- Two nested coil springs push against the front end of a counterbalance through this piece. It also centres the barrel there.
- Datum: the inner face of the front end plate, which backs the piece; lengths run inward.
- Outer spring: 278 outside, 222 inside, its end at 8 mm, 21.6 kN.
- Inner spring: 204 outside, 160 inside, its end at 14 mm, 15.4 kN.
- Guide sleeve through the middle: 60.06 mm, with a shoulder at 22 mm.
- Barrel: a recess of 300, 9 mm deep.
- The springs must stay centred while they work. Indoor use, 10 to 55 °C.
- Yearly number: 400.

One stepped disc does all the centring, so the springs, sleeve and barrel share one set-up on the lathe. I turn it from a sawn slug of C45 and blacken it.

The rim is 299.88 across and 8 thick, and fits the barrel's recess with 0.12 mm of play. The bore of 60.12 slides over the sleeve. Two pilots stand inside the springs: 221 for the outer and 159 for the inner, each 0.5 mm a side smaller than its spring. They are 6 and 8 mm high, so the inner spring sits on top of the outer's pilot.

The end plate supports the whole back, so the rim isn't bent. The outer spring presses on it with 21.6 kN / 22 000 mm² = 1 MPa. At 22 mm in all, the piece just fills the space up to the sleeve's shoulder.

The model, in build123d:

```python
"""Spring seat. Centres both springs, and the barrel on the guide sleeve. The end plate's inner face lies at z = 372, and inward is toward -z."""

import math
from build123d import *

A2_OUT, A2_HIGH = 350, 750
FLANGE_OUT = 230
A2 = -146
LINK = Pos(A2_OUT, 0, A2_HIGH) * Rot(0, A2, 0)
LEAD = 0.8  # lead-in of bores and spigots
PRESS, GRIP, DRIVEN = 0.016, 0.03, 0.06  # interference: of rings and of hubs with a set screw; of cups, sleeves and ground shanks; of pins and bushes that nothing else holds
SLIDE, SLIP = 0.02, 0.06  # play: of a bearing's standing ring, or a ground pin; of a spigot in its recess
END_PLAY, FLOAT = 0.05, 0.3  # along the shaft: at each thrust bearing; at each end of a splined sleeve
CLEAR = {3: 3.4, 4: 4.5, 5: 5.5, 6: 6.6, 8: 9, 10: 11, 12: 13.5, 16: 17.5, 20: 22}
SPLINE_DEEP, RELIEF_L, RELIEF_R = 1.5, 9, 1  # the hob runs out in a relief, where a hub's set screw bears; a hub is bored to that size and broached


def spot(place, x=0, y=0, z=0):
    return (place * Pos(x, y, z)).position


def outline(points, plane=Plane.XZ):
    """A sketch through corners (u, v) or rounded corners (u, v, radius)."""
    corners, stations, edges = [Vector(*p[:2]) for p in points], [], []
    for k, p in enumerate(points):
        here = corners[k]
        back, on = (corners[k - 1] - here).normalized(), (corners[(k + 1) % len(points)] - here).normalized()
        if len(p) == 2:
            stations.append((here, None, here))
            continue
        half = math.radians(back.get_angle(on)) / 2
        reach = p[2] / math.tan(half)
        stations.append((here + back * reach, here + (back + on).normalized() * (p[2] / math.sin(half) - p[2]), here + on * reach))
    for (start, middle, end), (following, _, _) in zip(stations, stations[1:] + stations[:1]):
        if middle is not None:
            edges.append(Edge.make_three_point_arc(start, middle, end))
        if (following - end).length > 1e-4:
            edges.append(Edge.make_line(end, following))
    return plane * Face(Wire(edges))


def stepped(outside, inside, chamfer=0.5):
    """The profile (r, z) of a turned piece from rows (d, z0, z1) along its outside and its bore, with every edge chamfered; a step under 1 mm is all chamfer."""
    points = [(d / 2, z) for d, z0, z1 in outside for z in (z0, z1)]
    points += [(d / 2, z) for d, z0, z1 in inside[::-1] for z in (z1, z0)] or [(0, outside[-1][2]), (0, outside[0][1])]
    profile = []
    for k, p in enumerate(points):
        back, on = Vector(*points[k - 1]) - Vector(*p), Vector(*points[(k + 1) % len(points)]) - Vector(*p)
        c = min(chamfer, 0.4 * back.length, 0.4 * on.length)
        step, land = (back, on) if back.X else (on, back)
        if not p[0] or on.cross(back).Z <= 0:
            profile.append(p)
        elif step.length < 1:
            profile.append((p[0], p[1] + math.copysign(max(step.length, 0.5), land.Y)))
        else:
            profile += [(p[0] + v.X * c, p[1] + v.Y * c) for v in (back.normalized(), on.normalized())]
    return profile


TRUNNION, BALANCE_Y, PIN = (-326, 626), -223, (-22, 174)
TRUNNION_D = 40
TRUNNION_HEAD = 48
PIN_D = 35
PIN_SHANK_D = 45
ROD_D = 40
PIN_AT = spot(LINK, PIN[0], BALANCE_Y, PIN[1])
PIN_REACH = math.hypot(PIN_AT.X - TRUNNION[0], PIN_AT.Z - TRUNNION[1])
GUIDE_X0, GUIDE_NOSE, GUIDE_D, GUIDE_BORE, GUIDE_BUSH = 172, 404, 60, 41, (44, 30)  # two bushes carry rod and piston; their outside and length
BARREL_X1 = 372
EYE_SHANK, EYE_W, EYE_GAP, EYE_THREAD = 70, 25, 50, (28, 1.5, 28)  # a size 35 rod end for cylinders, M28 x 1.5 so long
PISTON_X, ROD_X0, SEAT_D, SEAT_T, SEAT_STEP = -76, -56, 300, 8, 6
SPRINGS = {"Outer spring": (278, 28, 8, 750), "Inner spring": (204, 22, 10.5, 715)}  # outside, wire, active coils, free length
PILOT_PLAY = 1  # on the diameter
OUTER_PILOT, INNER_PILOT = (outside - 2 * wire - PILOT_PLAY for outside, wire, *_ in SPRINGS.values())
HORN_FACE = -366
ARM_REAR = -205
TUBE_R = 118
REAR_BEARING_X, FRONT_BEARING_X = -118, 537
INPUT_RING_X = 755
GEAR_RING_X = 812
A4_FLANGE_X = 885
HUB_X0, HUB_FLANGE_X, FORK_X, CROSS_X = 955, 983, 997, 1096
FLOOR_Y = -105
CHEEK_OUT = 130
A5_CARRIER_Y = 118
SHAFT_D, MID_D, OUTER_D = 15, 30, 45  # the drives of A5, A6 and A4, one inside the other
BELT_PITCH = 8
PULLEY_L = 26
ARM_TEETH = 32
PULLEY_D = ARM_TEETH * BELT_PITCH / math.pi - 1.372
ARM_BELT_X = {"A6": -187, "A4": -156}
LOCATOR = (MID_D, 47, 9)
LOCATOR_ROOM = 0.2
BIG_GEAR = (2.5, 32, 14, MID_D, 40, 32, 43, 62)
SMALL_GEAR = (2.5, 22, 12, SHAFT_D, 26, 22, 19.05, 36.5)
MITRE_SHIM, SHIM_RANGE = 1.5, 0.5  # as drawn, and each way
SPUR_M = 2
SPUR_TEETH = 42
IDLER_TEETH = 60
SPUR_W = 12
SPUR_L = 19
SPUR_Z = {"A6": 113, "A5": 133.5}
IDLER_Z = {axis: z + SPUR_L - SPUR_W for axis, z in SPUR_Z.items()}
IDLER_BEARING, AXLE_Z0, AXLE_Z1 = (20, 42, SPUR_W), 78, IDLER_Z["A5"] + SPUR_W
SLEEVE_D = 85
SLEEVE_FLANGE_D = 112
SLEEVE_Z0 = 47
SLEEVE_Z1 = SPUR_Z["A6"]
WRIST_BEARING = (MID_D, 62, 16)
HUB_SEAL = (36, 62, 7)
SPACER_L = 34
FIT30, FIT45, SEAT62 = MID_D + PRESS, OUTER_D + PRESS, WRIST_BEARING[1] + SLIDE  # a ball bearing's turning ring is pressed on; its standing ring slides in
JOURNAL15, JOURNAL30, BAR15 = SHAFT_D - 0.01, MID_D - 0.01, 15.875  # h5, for the needles
A5_D, A6_BORE, NEEDLE_SUNK = 17, 20, 46
NEEDLE15, NEEDLE30 = (21, 14), (37, 16)  # outside and length
THRUST_T, SHIM_T, COLLAR_L, SHOULDER_D = 4, 1.5, 8, 36
MID_BORE, OUTER_BORE = 18, 34
A4_HUB_D, A4_PULLEY_L = 64, REAR_BEARING_X - ARM_BELT_X["A4"]
SHIM_LAND = MITRE_SHIM - SHIM_RANGE
TUBE_END = SMALL_GEAR[-1] + MITRE_SHIM + THRUST_T
SHAFT_END = SMALL_GEAR[-2] - END_PLAY - MITRE_SHIM
BIG_TEETH_END, SMALL_TEETH_END = (gear[-1] + SHIM_RANGE - RELIEF_L for gear in (BIG_GEAR, SMALL_GEAR))
CROSS_TUBE, WRIST_TUBE, A6_TUBE, A4_TUBE = (TUBE_END, SPUR_Z["A6"] + SPUR_L), (704, CROSS_X - TUBE_END), (ARM_BELT_X["A6"], 614), (REAR_BEARING_X - PULLEY_L, 580)
A5_JOURNALS = (A6_TUBE[0] + NEEDLE_SUNK + 17, A6_TUBE[1] - NEEDLE_SUNK - 17)  # where they end
CROSS_BEARING_Z, HUB_BEARING_Z = (67, SLEEVE_Z1 - WRIST_BEARING[2]), (HUB_X0 + 4, 1008)  # the hub's lie on the dry side of its seal, and stand clear of the reducer
SPACERS = {"Hub spacer": HUB_BEARING_Z, "Cross spacer": CROSS_BEARING_Z}
HUB_NOSE, A5_END, ROTOR_SPLINE, ROTOR_BORE = HUB_BEARING_Z[1] + WRIST_BEARING[2] + 1 + HUB_SEAL[2], SPUR_Z["A5"] + SPUR_L, (-44, -18), 24
SPLINES = {  # a shaft's diameter; then for each spline the shaft's end, and where the teeth end
    "A5 shaft": (SHAFT_D, (ARM_REAR + ROTOR_SPLINE[0] + FLOAT, ARM_REAR + ROTOR_SPLINE[1]), (644, 624)),
    "A6 tube": (MID_D, (A6_TUBE[0], A6_TUBE[0] + PULLEY_L - RELIEF_L), (A6_TUBE[1], 594)),
    "A4 tube": (OUTER_D, (A4_TUBE[0], A4_TUBE[0] + PULLEY_L - RELIEF_L), (A4_TUBE[1], 558)),
    "A5 wrist shaft": (SHAFT_D, (671.5, WRIST_TUBE[0] - SHIM_T - COLLAR_L - RELIEF_L), (CROSS_X - SHAFT_END, CROSS_X - SMALL_TEETH_END)),
    "A6 wrist tube": (MID_D, (WRIST_TUBE[0], 724), (WRIST_TUBE[1], CROSS_X - BIG_TEETH_END)),
    "Cross tube": (MID_D, (CROSS_TUBE[0], BIG_TEETH_END), (CROSS_TUBE[1], SPUR_Z["A6"] + RELIEF_L)),
    "Cross shaft": (SHAFT_D, (SHAFT_END, SMALL_TEETH_END), (A5_END, SPUR_Z["A5"] + RELIEF_L)),
    "Pivot shaft": (SHAFT_D, (-75, -55), (A5_END, SPUR_Z["A5"] + RELIEF_L)),
    **{f"{axis} motor pulley": (SHAFT_D, (ROTOR_SPLINE[0] + 1, ROTOR_SPLINE[1] - RELIEF_L)) for axis in ARM_BELT_X},
}
A4_INPUT_SPLINE = (738, 764)
EXTENDERS = {name: (outside, SPLINES[shaft][0], SPLINES[shaft][2][1] - RELIEF_L + FLOAT, last + RELIEF_L - FLOAT) for name, outside, shaft, last in (
    ("A5 extender", 22.225, "A5 shaft", SPLINES["A5 wrist shaft"][1][1]), ("A6 extender", 38.1, "A6 tube", SPLINES["A6 wrist tube"][1][1]), ("A4 extender", 53.975, "A4 tube", A4_INPUT_SPLINE[1]))}
HUBS = {**{name: d for name, (_, d, _, _) in EXTENDERS.items()}, "A4 tube pulley": OUTER_D, "A6 tube pulley": MID_D, "A6 spur gear": MID_D, "A5 spur gear": SHAFT_D}  # and the splines that they fit
ROD_END, SEAT_X = PIN_REACH - EYE_SHANK, BARREL_X1 - SEAT_T
PIN_Y = HORN_FACE + 5.5  # the link pin's head stays clear of its seat: the screw clamps the eye's ring between the pin's shoulder and a spacer
PIN_SPACER = (BALANCE_Y + EYE_W / 2, BALANCE_Y + EYE_GAP / 2 + 3)


def needle_bore(ends, needle, bore, sunk=0):
    """A seat at each end of a tube; if it is sunk, a wider bore leads to it."""
    (z0, z1), (d, length) = ends, needle
    seats = [(d - GRIP, z0 + sunk, z0 + sunk + length), (bore, z0 + sunk + length, z1 - sunk - length), (d - GRIP, z1 - sunk - length, z1 - sunk)]
    return [(d + 0.4, z0, z0 + sunk), *seats, (d + 0.4, z1 - sunk, z1)] if sunk else seats


def splined(name, seats, steps=(), inside=(), lands=(0, 0)):
    """A shaft with a spline at each end; between their reliefs it has those diameters, which change at steps. A land behind a relief centres a shim."""
    d, (z0, last0), (z1, last1) = SPLINES[name]
    stations = [z0, last0 + RELIEF_L + lands[0], *steps, last1 - RELIEF_L - lands[1], z1]
    return stepped(list(zip([d - SLIP, *seats, d - SLIP], stations, stations[1:])), inside)


def hub_bore(name, z0, z1):
    return [(HUBS[name] - 2 * SPLINE_DEEP, z0, z1)]


def pulley_profile(name, hub, front=(), recess=()):
    """front: the rows of a longer hub; recess: the row of a wider bore at the back."""
    outside = [(hub, 0, 1), (PULLEY_D, 1, 23), (PULLEY_D + 7, 23, 25), *(front or [(hub, 25, PULLEY_L)])]
    return stepped(outside, [*recess, *hub_bore(name, recess[0][2] if recess else 0, outside[-1][2])], RELIEF_R)


def motor_pulley_profile(axis):
    """Its end is a cone, which opens the belt."""
    z, (end, pilot) = ARM_BELT_X[axis] - ARM_REAR, ROTOR_SPLINE
    body = stepped([(SHAFT_D - SLIP, end + 1, pilot), (ROTOR_BORE + GRIP, pilot, 2), (32, 2, z + 1), (PULLEY_D + 7, z + 1, z + 3), (PULLEY_D, z + 3, z + 25)], [])
    return [p for p in body if p[1] < z + 20][:-1] + [(PULLEY_D / 2, z + 25), (PULLEY_D / 2 - 5, z + 30), (0, z + 30), body[-1]]


def spur_profile(name, hub):
    return stepped([(hub, 0, SPUR_L - SPUR_W), (SPUR_M * (SPUR_TEETH + 2), SPUR_L - SPUR_W, SPUR_L)], hub_bore(name, 0, SPUR_L), RELIEF_R)


def between_bearings(z0, starts, z1):
    """A bore for two wrist bearings, with a shoulder between them."""
    shoulder = (starts[0] + WRIST_BEARING[2], starts[1])
    return [(SEAT62, z0, shoulder[0]), (54, *shoulder), (SEAT62, shoulder[1], z1)]


PROFILES = {
    "A5 shaft": splined("A5 shaft", (JOURNAL15, A5_D, JOURNAL15), A5_JOURNALS),
    "A6 tube": splined("A6 tube", (JOURNAL30, 31.75, JOURNAL30), (A4_TUBE[0] + 19, A4_TUBE[1] - 19), needle_bore(A6_TUBE, NEEDLE15, A6_BORE, NEEDLE_SUNK)),
    "A4 tube": splined("A4 tube", (FIT45, 47.625, FIT45), (REAR_BEARING_X + 12, FRONT_BEARING_X), needle_bore(A4_TUBE, NEEDLE30, OUTER_BORE)),
    **{name: stepped([(d, z0, z1)], hub_bore(name, z0, z1), 1) for name, (d, _, z0, z1) in EXTENDERS.items()},
    "A5 wrist shaft": splined("A5 wrist shaft", (JOURNAL15, BAR15, JOURNAL15), (720, 1038)),
    "A6 wrist tube": splined("A6 wrist tube", (MID_D - SLIP / 2, FIT30, SHOULDER_D), (HUB_X0, HUB_BEARING_Z[1] + WRIST_BEARING[2]), needle_bore(WRIST_TUBE, NEEDLE15, MID_BORE), (0, SHIM_LAND)),
    "Cross tube": splined("Cross tube", (SHOULDER_D, FIT30), CROSS_BEARING_Z[:1], needle_bore(CROSS_TUBE, NEEDLE15, MID_BORE), (SHIM_LAND, 0)),
    "Cross shaft": splined("Cross shaft", (JOURNAL15,)),
    "Pivot shaft": splined("Pivot shaft", (JOURNAL15,)),
    "A4 tube pulley": pulley_profile("A4 tube pulley", 70, [(A4_HUB_D, 25, A4_PULLEY_L - 1), (52, A4_PULLEY_L - 1, A4_PULLEY_L)], [(LOCATOR[1] + LOCATOR_ROOM, 0, LOCATOR[2])]),
    "A6 tube pulley": pulley_profile("A6 tube pulley", 44),
    "A4 motor pulley": motor_pulley_profile("A4"),
    "A6 motor pulley": motor_pulley_profile("A6"),
    "A6 spur gear": spur_profile("A6 spur gear", 40),
    "A5 spur gear": spur_profile("A5 spur gear", 26),
    "Idler gear": stepped([(52, -1.5, 0), (SPUR_M * (IDLER_TEETH + 2), 0, SPUR_W)], [(38, -1.5, 0), (IDLER_BEARING[1] - PRESS, 0, SPUR_W)]),
    "Idler axle": stepped([(IDLER_BEARING[0] + DRIVEN, AXLE_Z0, -FLOOR_Y), (27, -FLOOR_Y, IDLER_Z["A6"]), (IDLER_BEARING[0] - SLIDE, IDLER_Z["A6"], AXLE_Z1 - 0.2)], []),
    "Idler spacer": stepped([(25.4, IDLER_Z["A6"] + SPUR_W, IDLER_Z["A5"])], [(IDLER_BEARING[0] + SLIP, IDLER_Z["A6"] + SPUR_W, IDLER_Z["A5"])]),
    "Bearing sleeve": stepped([(SLEEVE_D - SLIDE, SLEEVE_Z0, -FLOOR_Y), (SLEEVE_FLANGE_D, -FLOOR_Y, SLEEVE_Z1)], between_bearings(SLEEVE_Z0, CROSS_BEARING_Z, SLEEVE_Z1), 1),
    **{name: stepped([(38.1, z0 + WRIST_BEARING[2], z1)], [(MID_D + 2 * SLIP, z0 + WRIST_BEARING[2], z1)]) for name, (z0, z1) in SPACERS.items()},
    "Wrist input ring": stepped([(196 - SLIP, INPUT_RING_X - 5, INPUT_RING_X), (2 * TUBE_R, INPUT_RING_X, GEAR_RING_X)], [(180, INPUT_RING_X - 5, 806), (196, 806, GEAR_RING_X)], LEAD),
    "A4 gear ring": stepped([(238, GEAR_RING_X, A4_FLANGE_X)], [(196, GEAR_RING_X, A4_FLANGE_X)], LEAD),
    "A4 output hub": stepped([(164 - SLIP, HUB_X0, HUB_FLANGE_X), (200, HUB_FLANGE_X, FORK_X), (90 - SLIP, FORK_X, 1005), (80, 1005, HUB_NOSE)], between_bearings(HUB_X0, HUB_BEARING_Z, HUB_NOSE), LEAD),
    "Cheek flange": stepped([(176, A5_CARRIER_Y, A5_CARRIER_Y + 8)], [], LEAD),
    "Round cover": [(86, CHEEK_OUT), (93, CHEEK_OUT), (93, 135), (91, 137.5), (86, 139.5), (70, 141), (0, 141), (0, 136.5), (64, 136.5), (64, 134.5), (86, 134.5)],
    "A4 gauge cap": [(0, 0), (36, 0), (36, 5), (33, 10), (28, 14.5), (19, 18), (10, 20), (0, 20)],
    # ISO 9409-1-160-6-M10, with its 100 H7 recess
    "Tool flange": stepped([(152, 197, 206), (180, 206, FLANGE_OUT)], [(116, 197, 200), (0, 200, 222), (100, 222, FLANGE_OUT)], LEAD),
    "Trunnion pin": stepped([(TRUNNION_HEAD, -3, 0), (TRUNNION_D + DRIVEN, 0, 34), (TRUNNION_D - 0.05, 34, 54)], [], 1),
    "Link pin": stepped([(62, 0, 4), (PIN_SHANK_D - SLIDE, 4, BALANCE_Y - EYE_W / 2 - PIN_Y), (PIN_D - SLIDE / 2, BALANCE_Y - EYE_W / 2 - PIN_Y, 179)], [(13, 0, 179)], 1),
    "Pin spacer": stepped([(44.45, *PIN_SPACER)], [(PIN_D + SLIP, *PIN_SPACER)]),
    "Piston": stepped([(282, PISTON_X - 20, PISTON_X), (OUTER_PILOT, PISTON_X, PISTON_X + SEAT_STEP), (INNER_PILOT, PISTON_X + SEAT_STEP, PISTON_X + 14), (64, PISTON_X + 14, ROD_X0 + 8)],
                      [(36, PISTON_X - 20, ROD_X0 - 22), (22, ROD_X0 - 22, ROD_X0), (ROD_D + SLIP, ROD_X0, ROD_X0 + 8)], 1),

    "Spring seat": stepped([(INNER_PILOT, BARREL_X1 - 22, SEAT_X - SEAT_STEP), (OUTER_PILOT, SEAT_X - SEAT_STEP, SEAT_X), (SEAT_D - 2 * SLIP, SEAT_X, BARREL_X1)], [(GUIDE_D + 2 * SLIP, BARREL_X1 - 22, BARREL_X1)], 1),
    "Piston rod": stepped([(ROD_D, ROD_X0, ROD_END), (EYE_THREAD[0], ROD_END, ROD_END + EYE_THREAD[2])], [], 1),
    "Guide sleeve": stepped([(66.675, GUIDE_X0, BARREL_X1 - 22), (GUIDE_D + DRIVEN, BARREL_X1 - 22, GUIDE_NOSE)],
                            [(GUIDE_BUSH[0], GUIDE_X0, GUIDE_X0 + GUIDE_BUSH[1]), (GUIDE_BORE, GUIDE_X0 + GUIDE_BUSH[1], GUIDE_NOSE - GUIDE_BUSH[1]), (GUIDE_BUSH[0], GUIDE_NOSE - GUIDE_BUSH[1], GUIDE_NOSE)], 1),
    "Rail spacer": stepped([(28.575, 0, SPACER_L)], [(CLEAR[12], 0, SPACER_L)]),
}


def section(name):
    return outline(PROFILES[name])


with BuildPart() as disc:
    revolve(section("Spring seat"), Axis.Z)

result = disc.part
```
